A vacuum manifold with six hand valves on top lies across two flat brackets. At each bracket something has to hold it down, without drilling the manifold, since that would leak.

Datum: the bracket's upper face. The manifold is 30 mm square steel tube with R6 corners and rests on this face. The bracket is 9.5 mm thick and has two 6.6 mm holes, 38 mm apart, one on each side of the tube. Self-locking M6 nuts, 7 mm high, go on from below, where there is free room.

The manifold with its fittings weighs about 6 kg. Someone may pull on a valve or hose with 200 N. It must come off with a spanner. Indoor workshop; 400 a year.

A strap that goes round the tube leaves the manifold undrilled, and the two bracket holes suggest a U-bolt. It is 6 mm rod in S235, threaded M6 at both ends while straight, then bent and zinc plated. A 200 N pull sideways on a hose tail, 0.1 m up, levers about 0.8 kN onto one leg, and its thread sees 800 / 20 mm² = 40 MPa.

The legs are 38 mm apart, so there is 32 mm between them: 1 mm clear on each side of the tube. The bends have a 9 mm radius at the rod's centre and so 6 mm inside, like the tube's own corners, which lets the crown lie flat on top.

The legs are 72 mm long from the crown's centre line and threaded for 42 mm. The thread therefore begins 3 mm above the bracket's face, and the nuts can draw the crown right down. Some 22 mm of leg stands out below them.

The part in build123d (millimetres):

```python
"""Manifold U-bolt. The origin is the middle of the crown's centre line, 33 mm above the bracket's upper face; the legs point to -Z."""

from build123d import *

M6 = (6, 1, 5)
MANIFOLD_TUBE = (30, 5, 6)
PLAY = 1  # a side, between the tube and the U-bolt's legs
MANIFOLD_U_BOLT = dict(rod=M6, span=MANIFOLD_TUBE[0] + 2 * PLAY + M6[0], leg=72, bend=9, thread=42)
size = MANIFOLD_U_BOLT

half, leg = size["span"] / 2, size["leg"]
with BuildPart() as bolt:
    with BuildLine(Plane.YZ):
        FilletPolyline((-half, -leg), (-half, 0), (half, 0), (half, -leg), radius=size["bend"])
    with BuildSketch(Plane((0, -half, -leg))):
        Circle(size["rod"][0] / 2)
    sweep()

result = bolt.part
```
